- Floor of a 3 kg indoor battlebot; the works must show through it. Ten a year.
- Datum (mm): x rearward from the wheel axis, y from the centreline.
- Wheels: 102 x 25, y ±133, axis 30 above the top face.
- Arms: y ±46 to ±70, up to 27.2 thick; feet x −196 to −58. Tabs 35 long at x −143.5, 30 at −77. M4: x −180, −109; y ±59.5. Each can bring 8.3 N m sideways.
- M3: motors (±26, ±80 and ±87); skid (−186, ±14); switch (100.5, 37 and 53); cover (108.5, 0), (52, ±163.5), (−145.4, ±124.4).
- Battery walls: 20 mm tabs at (28, ±19.5).
- Body panels: tabs 234 long at x 116; 154 at (−14, ±171); 80 at (−150.7, ±129.7), 45°. Inward knocks: 100 N.
- Tabs of walls and panels are 3 to 3.4 thick.

The plate is mostly a pattern of holes in one plane, and it must be see-through. That makes it clear acrylic, laser-cut in one pass; it is drawn 3 mm thick.

The outline is 316 x 350 mm, with the front corners cut at 45° along the angled panels. The wheel openings are 39 mm wide and leave 7 mm on each side of a wheel.

The arm slots are 28.6 mm wide. That holds 27.2 mm of arm between corner radii of 0.7 mm.

Closed slots for the panels would leave a rim of about 2 mm. The notches therefore open outward, and their inner wall takes the knocks. The land between wheel opening and side notch is 17 mm wide.

A side knock on an arm bends the plate hardest in the strips beside and between its slots, which are 138 − 35.2 − 30.2 − 2 x 4.5 = 63.6 mm wide in all at their M4 holes: 8,300 / (63.6 x 3² / 6) = 87 MPa if one side takes it all, against about 70 for acrylic. The plate as drawn can crack there. It must be 4 mm thick before it is made, with the extra millimetre underneath: 8,300 / (63.6 x 4² / 6) = 49 MPa. The slot ends need a test.

CAD program (CadQuery, mm):

```python
"""Bottom plate."""

import math
import cadquery as cq

SHEET = 3  # every plate, panel and layer
PLAY = 0.2  # of a tab along its slot, and of a pin or shaft in a cut or printed hole
SLOT_W = 3.4  # takes the sheet at its thickest
SHOULDER = 3  # beside a panel's tab
M3_CLEAR, M4_CLEAR = 3.4, 4.5
REAR_X, FRONT_X, HALF_WIDTH = 120, -196, 175
CORNER_CUT = 85  # at 45 degrees
REAR_RADIUS, FRONT_RADIUS = 60, 40
OPENING_L, OPENING_W = 144, 39  # for the wheels
PANEL_INSET = 4  # from the plate's edge to the middle of a panel
REAR_PANEL, SIDE_PANEL, CORNER_PANEL = 240, 160, 86
SIDE_PANEL_X = -14
COVER_LUG_L = 12
SIDE_LUG_X = 52
WHEEL_Y = 133
BOLT_X = 26
BOLT_YS = (80, 87)
ARM_Y = 46  # inner face
POCKET_LAYERS, SEAT_LAYERS = 3, 3
SEAT_Y = ARM_Y + POCKET_LAYERS * SHEET
STOP_Y = SEAT_Y + SEAT_LAYERS * SHEET
COVER_Y = STOP_Y + SHEET
ARM_T = COVER_Y + SHEET - ARM_Y
ARM_TABS = ((-143.5, 35), (-77, 30))  # middle, length
ARM_BOLT_XS = (-180, -109)
ARM_BOLT_Y = (SEAT_Y + STOP_Y) / 2
ARM_SLOT_R = 0.7
ARM_SLOT_W = ARM_T / SHEET * SLOT_W + 2 * ARM_SLOT_R  # eight sheets at their thickest lie between the round corners
ARM_SLOT_Y = ARM_BOLT_Y - SLOT_W / 2
SKID_X = -186
SKID_BOLT_Y = 14
TUNNEL_W = 42
TUNNEL_TAB_X, TUNNEL_TAB_L = 28, 20
WALL_Y = (TUNNEL_W - SHEET) / 2
SWITCH_X = 108.5
SWITCH_Y = 45
HOLDER_BOLT_X = 8
HOLDER_BOLT_Z = 8
SIDES = (1, -1)


def polar(length, degrees):
    return length * math.cos(math.radians(degrees)), length * math.sin(math.radians(degrees))


CORNER_INSET = PANEL_INSET * math.cos(math.radians(45))
CORNER_X, CORNER_Y = FRONT_X + CORNER_CUT / 2 + CORNER_INSET, HALF_WIDTH - CORNER_CUT / 2 - CORNER_INSET
PANELS = {  # length: x, y and heading of each copy, with the outside on its left
    REAR_PANEL: [(REAR_X - PANEL_INSET, 0, -90)],
    SIDE_PANEL: [(SIDE_PANEL_X, side * (HALF_WIDTH - PANEL_INSET), 90 - side * 90) for side in SIDES],
    CORNER_PANEL: [(CORNER_X, side * CORNER_Y, 90 - side * 45) for side in SIDES],
}
COVER_LUGS = [*PANELS[REAR_PANEL], *[(SIDE_LUG_X, y, heading) for _, y, heading in PANELS[SIDE_PANEL]], *PANELS[CORNER_PANEL]]
COVER_BOLTS = [
    (x + dx, y + dy)
    for x, y, heading in COVER_LUGS
    for dx, dy in [polar((SHEET + COVER_LUG_L) / 2, heading - 90)]
]
HOLDER_BOLTS = [(SWITCH_X - HOLDER_BOLT_Z, SWITCH_Y + side * HOLDER_BOLT_X) for side in SIDES]
BOLTS = [(end * BOLT_X, side * y) for side in SIDES for end in SIDES for y in BOLT_YS]
SKID_BOLTS = [(SKID_X, side * SKID_BOLT_Y) for side in SIDES]
ARM_BOLTS = [(x, side * ARM_BOLT_Y) for side in SIDES for x in ARM_BOLT_XS]


def plate_sketch(slot_width):
    """Outline, wheel openings, slots for panels and battery walls, and the motors' holes."""
    half = [(REAR_X, HALF_WIDTH), (FRONT_X + CORNER_CUT, HALF_WIDTH), (FRONT_X, HALF_WIDTH - CORNER_CUT)]
    outline = [*half, *[(x, -y) for x, y in reversed(half)]]
    sketch = (
        cq.Sketch()
        .polygon([*outline, outline[0]])
        .vertices("not >X")
        .fillet(FRONT_RADIUS)
        .reset()
        .vertices(">X")
        .fillet(REAR_RADIUS)
        .reset()
        .push([(0, WHEEL_Y), (0, -WHEEL_Y)])
        .slot(OPENING_L - OPENING_W, OPENING_W, mode="s")
        .reset()
    )
    for length, places in PANELS.items():
        slots = [
            cq.Location((x, y, 0), (0, 0, 1), heading) * cq.Location((0, (slot_width - SHEET) / 2, 0))
            for x, y, heading in places
        ]
        # the tab bears on the inner wall, which takes the knocks
        sketch = sketch.push(slots).rect(length - 2 * SHOULDER + PLAY, slot_width, mode="s").reset()
    return (
        sketch
        .push([(TUNNEL_TAB_X, WALL_Y), (TUNNEL_TAB_X, -WALL_Y)])
        .rect(TUNNEL_TAB_L + PLAY, SLOT_W, mode="s")
        .reset()
        .push(BOLTS)
        .circle(M3_CLEAR / 2, mode="s")
        .reset()
    )


# the slots open outward: the panels cover the edge, and no thin rim meets a wedge
plate = cq.Workplane("XY").placeSketch(plate_sketch(2 * PANEL_INSET)).extrude(SHEET)

for x, length in ARM_TABS:
    arm_slots = (
        cq.Workplane("XY")
        .pushPoints([(x, side * ARM_SLOT_Y) for side in SIDES])
        .rect(length + PLAY, ARM_SLOT_W)
        .extrude(SHEET)
        .edges("|Z")
        .fillet(ARM_SLOT_R)
    )
    plate = plate.cut(arm_slots)

plate = plate.cut(cq.Workplane("XY").pushPoints(ARM_BOLTS).circle(M4_CLEAR / 2).extrude(SHEET))
plate = plate.cut(
    cq.Workplane("XY")
    .pushPoints([*COVER_BOLTS, *HOLDER_BOLTS, *SKID_BOLTS])
    .circle(M3_CLEAR / 2)
    .extrude(SHEET)
)

result = plate
```
